- Ties the front ends of two steel track frames together under a 1,400 kg tracked welding robot, and carries the front of its two chassis rails.
- Datum: the machine's middle plane and the floor.
- The track frames' upright inner faces stand at 481 mm either side of the middle.
- The rails are 80 mm wide, centred 200 mm either side, with their undersides 260 mm above the floor.
- Each rail presses down with up to 6 kN when the arm stops hard.
- Track tensioners move just outboard of the inner frame plates, 138 to 218 mm above the floor; nothing may enter there.
- Keep 150 mm of ground clearance.
- Indoor and yard use.
- 60 a year.

The load is two forces, each 281 mm from its support, so the middle of the beam sees 6 kN × 0.281 m = 1.7 kN m. A square tube of 80 × 80 × 4 in S235 has a section modulus of about 28 cm³. That gives 60 MPa against a yield of 235.

The flat top carries the rails directly at 260 mm, and the underside stays 180 mm above the floor. A closed section also resists twisting when one track climbs over something.

It is sawn square to 962 mm, so that it butts against both frame plates and is welded all round. Running it through the plates would make a stronger joint, but its lower half would then stand in the tensioners' way. It needs no holes and no machining.

The part in build123d (millimetres):

```python
"""Front tube. It runs along x, and the origin is its own middle: on the machine's middle plane, 220 above the floor."""

from build123d import *

CUT = Mode.SUBTRACT
TRACK_X = 545
FRAME_GAP = 104
FRAME_THICK = 12
FRAME_IN = TRACK_X - FRAME_GAP / 2 - FRAME_THICK
CROSS_TUBE = 80
CROSS_WALL = 4
width = CROSS_TUBE
height = CROSS_TUBE
wall = CROSS_WALL
length = 2 * FRAME_IN

with BuildPart() as part:
    with BuildSketch(Plane.YZ):
        RectangleRounded(width, height, 2 * wall)
        RectangleRounded(width - 2 * wall, height - 2 * wall, wall, mode=CUT)
    extrude(amount=length / 2, both=True)

result = part.part
```
